Under the drone's hub, two leg frames meet end to end, twice. Each meeting is a butt joint between two aluminium tubes, 30 mm outside with a 1.5 mm wall, in the middle of a straight run. Clamps hold the run 200 mm to each side of the joint.

We need a piece that makes the two tubes act as one. In a 2 g pull-up with full cargo, I estimate 60 N m of bending at the joint. Nothing may stand out beyond the tubes. One frame is prepared on the bench; the second is then pushed on by hand, on both joints at once, and it should come off again for repair. Rain can reach the joint. 80 a year.

Nothing may show outside, so the splice goes inside, where the bore is 27 mm. I make it 26.7 mm across, turned from 6061 tube. That leaves 0.15 mm a side, which is a glue line in the first frame and a sliding fit in the second. Chamfers of 1 mm at both ends help two joints start together. Rain will creep into the sliding fit, where bare aluminium corrodes and can seize, so once the glue has set, that half is coated with waterproof grease before the second frame goes on. The grease is renewed each time the frames are parted.

The 22 mm bore leaves a wall of 2.35 mm. This brings the splice's second moment of area to 13,400 mm⁴, against 13,700 for the tube, so the splice is about as stiff as the run it mends. The joint as a whole is not, until the sliding half has taken up its play: 0.3 mm over 50 mm is a kink of about 0.34°, which lets the run bow by 0.6 mm between the clamps. That costs no strength. At 60 N m the stress is 60,000 / 1,007 = 60 MPa.

It is 100 mm long, so 50 mm sits in each tube. With less, the same bending would press harder on the thin tube's ends.

The model, in CadQuery:

```python
"""Leg splice."""

import cadquery as cq

LEG_D = 30
LEG_WALL = 1.5
SPLICE_L = 100

SPLICE, SPLICE_LEAD = (22, LEG_D - 2 * LEG_WALL - 0.3), 1


def make_leg_splice():
    """Bonded into one frame; the other slides onto it under the hub, on waterproof grease."""
    bore, d = SPLICE
    return (
        cq.Workplane("XY")
        .circle(d / 2)
        .extrude(SPLICE_L / 2, both=True)
        .faces("<Z or >Z")
        .edges()
        .chamfer(SPLICE_LEAD)
        .cut(cq.Workplane("XY").circle(bore / 2).extrude(SPLICE_L, both=True))
    )


result = make_leg_splice()
```
